- Holds a robotic mower's blade motor and slides 30 mm up and down to set the cutting height.
- Datum: the spindle's axis, z = 0 at the blades, in mm.
- Motor: 52 across, 66 long, standing on z = 25.5. It has a 22 spigot 2 deep, an 8 shaft and four M4 holes at radius 19.5.
- A shaft seal, 22 × 7, fits below it. The blade hub turns up to z = 14.
- Guide: six upright ribs at radius 39.7. At the lowest setting they begin at z = 80.
- Two opposite cam slots at radii 44 to 47 take 8 mm followers at z = 110, which also slide in 8.4 wide keyways.
- At the highest setting the followers meet fixed stops above them, at radii 48.6 to 54.5.
- A blade shield seats at z = 22, with three screws at radius 33; a bellows grips the outside above it.
- If the mower grounds on its disc, 108 N goes through the followers.
- Wet grass, 0 to 50 °C; 20,000 a year.

A cup that slides on ribs must be as wide at the top as at the bottom. Two slides in the mould form its outside straight, 79 mm across, with 0.2 mm to each rib. The inside keeps its draft, so the wall goes from 3.3 mm at the floor to 2.4 mm at the top.

Nylon with 30 per cent glass is stiff and wears well. If damp makes it grow by 0.3 per cent, the radius gains 0.12 mm and the cup still slides.

The followers are moulded on as 8 mm pins with a cored hole, which avoids a thick lump. With 54 N each, 6 mm outside the wall, they bend to 54 × 6.1 / 49 = 7 N/mm². They reach out to radius 53 for the upper stops. At the highest setting these take the load, 11.3 mm outside the wall, which makes 54 × 11.3 / 49 = 12 N/mm²; the nylon bears that easily. The top at z = 121 leaves 41 mm in the guide at the lowest setting.

One stepped bore in the floor centres both motor and seal, and its collar ends 1 mm above the hub. Three bosses inside take the shield's screws.

CAD program (FreeCAD, mm):

```python
"""Motor cup. Slides in the mower's ribbed guide, with the blades' plane at z = 0."""

import math
import FreeCAD as App
import Part
from FreeCAD import Vector

SKIN = 3  # here it only sets the radius at the collar's root
WALL = 3.5  # the cup's floor
DRAFT = 0.012  # 0.7 degrees
SKIN_R = SKIN / 2
WALL_R = WALL / 2
BOSS_D, PILOT_D, SCREW_HOLE = 8.5, 3.1, 4.4  # for 3.9 mm thread-forming screws
SIDES = (-1, 1)  # left, right
HUB_TOP = 14
CUP_Z = 22
CUP_R = 39.5
CUP_TOP = 121
CUP_PIN_Z = 110
CUP_PIN_D = 8
CUP_PIN_END = 53
SHIELD_SCREW_R = 33
BLADE_MOTOR_SCREW_R = 19.5


def polar(r, degrees):
    return r * math.cos(math.radians(degrees)), r * math.sin(math.radians(degrees))


def profile_face(profile):
    """An upright face through corners (x, z); a third number is that corner's radius."""
    points = [Vector(x, 0, z) for x, z, *_ in profile]
    corners = []
    for i, corner in enumerate(points):
        if len(profile[i]) > 2:
            r = profile[i][2]
            a = (points[i - 1] - corner).normalize()
            b = (points[(i + 1) % len(points)] - corner).normalize()
            half = a.getAngle(b) / 2
            reach = r / math.tan(half)
            middle = corner + (a + b).normalize() * (r / math.sin(half) - r)
            corners.append((corner + a * reach, middle, corner + b * reach))
        else:
            corners.append((corner,))
    edges = []
    for i, corner in enumerate(corners):
        edges.append(Part.LineSegment(corners[i - 1][-1], corner[0]).toShape())
        if len(corner) > 1:
            edges.append(Part.Arc(*corner).toShape())
    return Part.Face(Part.Wire(edges))


def turned(profile, at=(0, 0)):
    """A profile of (r, z), revolved about the upright through at."""
    solid = profile_face(profile).revolve(Vector(0, 0, 0), Vector(0, 0, 1), 360)
    if solid.Volume < 0:
        solid.reverse()
    return solid.translated(Vector(at[0], at[1], 0))


def bore(at, z0, z1, d):
    return Part.makeCylinder(d / 2, z1 - z0, Vector(at[0], at[1], z0))


def boss(at, face, root, d=BOSS_D):
    """A screw boss from its seating face to the wall that it stands on."""
    height = face - root
    return Part.makeCone(d / 2 + DRAFT * height, d / 2, height, Vector(at[0], at[1], root))


def pilot(at, face, floor, d=PILOT_D):
    """A cored hole for a thread-forming screw, with a lead-in."""
    way = math.copysign(1, floor - face)
    return turned([(0, face), (d / 2 + 0.4, face), (d / 2, face + way * 0.5), (d / 2 - 0.01 * (abs(floor - face) - 0.5), floor), (0, floor)], at)


def facing(at, way):
    """A place whose z axis points along way."""
    return App.Placement(Vector(*at), App.Rotation(Vector(0, 0, 1), Vector(*way)))


SEAL = (22, 7)
CUP_FLOOR, SPINDLE_SEAL_Z = CUP_Z + WALL, HUB_TOP + 1
BLADE_MOTOR_SCREWS = [polar(BLADE_MOTOR_SCREW_R, 45 + 90 * k) for k in range(4)]
SHIELD_SCREWS = [polar(SHIELD_SCREW_R, a) for a in (0, 125, 235)]  # uneven: the shield only fits one way round

seat = SEAL[0] / 2
cup = turned([(seat + 0.3, SPINDLE_SEAL_Z), (14, SPINDLE_SEAL_Z), (14.1, CUP_Z, SKIN_R), (CUP_R - 0.6, CUP_Z), (CUP_R, CUP_Z + 0.6), (CUP_R, CUP_TOP), (CUP_R - 2.4, CUP_TOP), (CUP_R - 3.3, CUP_FLOOR, WALL_R),
              (seat + 0.05, CUP_FLOOR), (seat + 0.05, CUP_FLOOR - 2.2), (9, CUP_FLOOR - 2.2), (9, CUP_Z), (seat, CUP_Z), (seat, SPINDLE_SEAL_Z + 0.5)])
cup = cup.multiFuse([boss(p, CUP_Z + 14, CUP_Z + 1) for p in SHIELD_SCREWS]).removeSplitter()
pin = turned([(0, CUP_R - 1.5), (CUP_PIN_D / 2, CUP_R - 1.5), (CUP_PIN_D / 2, CUP_PIN_END - 0.5), (CUP_PIN_D / 2 - 0.5, CUP_PIN_END), (1.65, CUP_PIN_END), (1.5, CUP_R + 0.5), (0, CUP_R + 0.5)])
cup = cup.multiFuse([pin.transformed(facing((0, 0, CUP_PIN_Z), (0, s, 0)).toMatrix()) for s in SIDES]).removeSplitter()
pin_roots = [e for e in cup.Edges if CUP_R - 1 < abs(e.CenterOfMass.y) < CUP_R]
cup = cup.makeFillet(0.4, pin_roots)  # stays out of the guide's slots
for hole in [bore(p, CUP_Z, CUP_FLOOR, SCREW_HOLE) for p in BLADE_MOTOR_SCREWS] + [pilot(p, CUP_Z, CUP_Z + 11.5) for p in SHIELD_SCREWS]:
    cup = cup.cut(hole)

result = cup.removeSplitter()
Part.show(result)
```
